- Holds the upper end of the air cylinder that tilts a gripper.
- Datum: the cylinder's pin, 20 mm across and horizontal.
- Mounting face: an upright steel pad, 70 mm wide, 130 mm in front of the pin; it reaches from 33 mm below the pin's height to 38 mm above.
- The pin turns in a bronze bush, 23 mm outside and 25 mm long, which this piece carries.
- The cylinder's fork straddles the piece with a 25.2 mm gap, is open for 38 mm below the pin, and rocks between 4° and 9° from upright.
- Force: 5.5 kN upward when the cylinder pushes.
- Quantity: 40 a year.

This is a short cantilever: 5.5 kN at 130 mm gives 715 Nm at the pad. A flat S235 plate on edge, 20 mm thick, is laser-cut and welded on.

Its depth follows the moment. At the pad it is 55 mm deep, for 715,000 / (20 × 55² / 6) = 71 MPa; at the tip it is 40 mm. Only the upper edge slopes. The lower one stays level, 20 mm under the pin, so the corner nearest the cylinder is 28 mm from the pin and clears the fork's 38 mm throat as it rocks.

The 20 mm plate leaves the 25 mm bush standing out 2.5 mm at each side. The fork then rubs on bronze and not on painted steel.

The bush's 23 mm seat is drilled and reamed in a jig, since a laser-cut hole is too rough for a press fit. The corners have 2 mm radii.

The model, in FreeCAD:

```python
"""Cylinder lug, drawn lying flat: x runs toward the pad, y is up and z goes through the plate.

The pin's axis is at x = -185, y = 1078, and the pad's face at x = -55.
"""

import FreeCAD as App
import Part
from FreeCAD import Vector

ARM = 70
LUG_T, LUG_PIN = 20, (-185, 1078)
LUG = [(-ARM / 2 - LUG_T, 1058), (-205, 1058), (-205, 1098), (-ARM / 2 - LUG_T, 1113)]
LUG_BUSH = (23, 25)


def outline(points):
    corners = [Vector(x, y, 0) for x, y in points]
    return Part.Face(Part.makePolygon(corners + corners[:1]))


plate = outline(LUG).extrude(Vector(0, 0, LUG_T))
upright = [e for e in plate.Edges if abs(e.CenterOfMass.z - LUG_T / 2) < 0.01]
plate = plate.makeFillet(2, upright)

hole = Part.makeCylinder(LUG_BUSH[0] / 2, LUG_T, Vector(*LUG_PIN, 0))

result = plate.cut(hole)
Part.show(result)
```
